This part joins the column of a floor-standing lifting arm to an anchored floor plate, and lets the column be set plumb. Measure everything from the column's axis.

- Column: steel tube, 140 mm outside, with four 10 mm ribs on the diagonals that reach 190 mm out
- Floor plate below: eight M16 threads, at the corners and side middles of a 330 mm square
- The floor plate is open in the middle, for the grout that beds this part on the floor. Near each corner thread it is solid from 110 to 190 mm off one centre line and from 146 to 190 mm off the other
- Anchor washers stand round a 400 mm square; stay inside it
- Load: 3.3 kN m of overturning in any direction, and 3 kN of weight
- The column must be adjustable for plumb on site, from above
- Indoors; 60 a year

The foot must spread an overturning moment into eight bolts and still be adjustable. A flat S235 plate does both, laser-cut and then drilled and tapped in a jig.

It is 380 mm square, which leaves 10 mm to the anchor washers. The column's tube enters a 140.4 mm hole and is welded there. Eight 18 mm holes take the M16 bolts with room to shift.

Three bolts on one side share 3,300 / 0.33 = 10 kN, so 3.3 kN each. A middle bolt lies 95 mm from the tube. Over a 100 mm width, 15 mm of plate then sees 3,300 × 95 / 3,750 = 84 MPa, which S235 bears easily.

For levelling there are eight M12 threads, two beside each corner bolt, at 122 and 165 mm from the centre lines. There the screws press on solid floor plate, and their heads stay 19 mm clear of the bolts' washers.

The screws only set the foot plumb. Grout in the floor plate's opening then beds it, and the bolts are drawn tight once that has set. On the screws alone, a middle bolt that pulls with 10 kN would bend the plate over the 244 mm between them, at 10,000 × 244 / 4 / 3,750 = 163 MPa, and a tight M16 pulls several times as hard.

CAD program (build123d, mm):

```python
"""Column foot."""

from functools import cache
from build123d import *

CLEAR = {4: 4.5, 5: 5.5, 6: 6.6, 8: 9, 10: 11, 12: 13.5, 16: 18}
WELD_GAP = 0.4  # a tube's play in the hole that it is welded into
FOOT = 380
FOOT_T = 15
FOOT_BOLT_AT = 165
JACK_AT = 122
COLUMN_D = 140
SIDES = (-1, 1)


def border(half, z=0):
    """The corners of a square and the middles of its sides."""
    return [Pos(i * half, j * half, z) for i in (-1, 0, 1) for j in (-1, 0, 1) if i or j]


JACKS = [Pos(i * a, j * b) for a, b in ((JACK_AT, FOOT_BOLT_AT), (FOOT_BOLT_AT, JACK_AT)) for j in SIDES for i in SIDES]


@cache
def make_column_foot():
    with BuildPart() as foot:
        with BuildSketch():
            RectangleRounded(FOOT, FOOT, 6)
        extrude(amount=FOOT_T)
        Hole((COLUMN_D + WELD_GAP) / 2)
        with Locations(*border(FOOT_BOLT_AT)):
            Hole(CLEAR[16] / 2)
        with Locations(*JACKS):
            Hole(12 / 2)  # tapped, for the levelling screws
    return foot.part


result = make_column_foot()
```
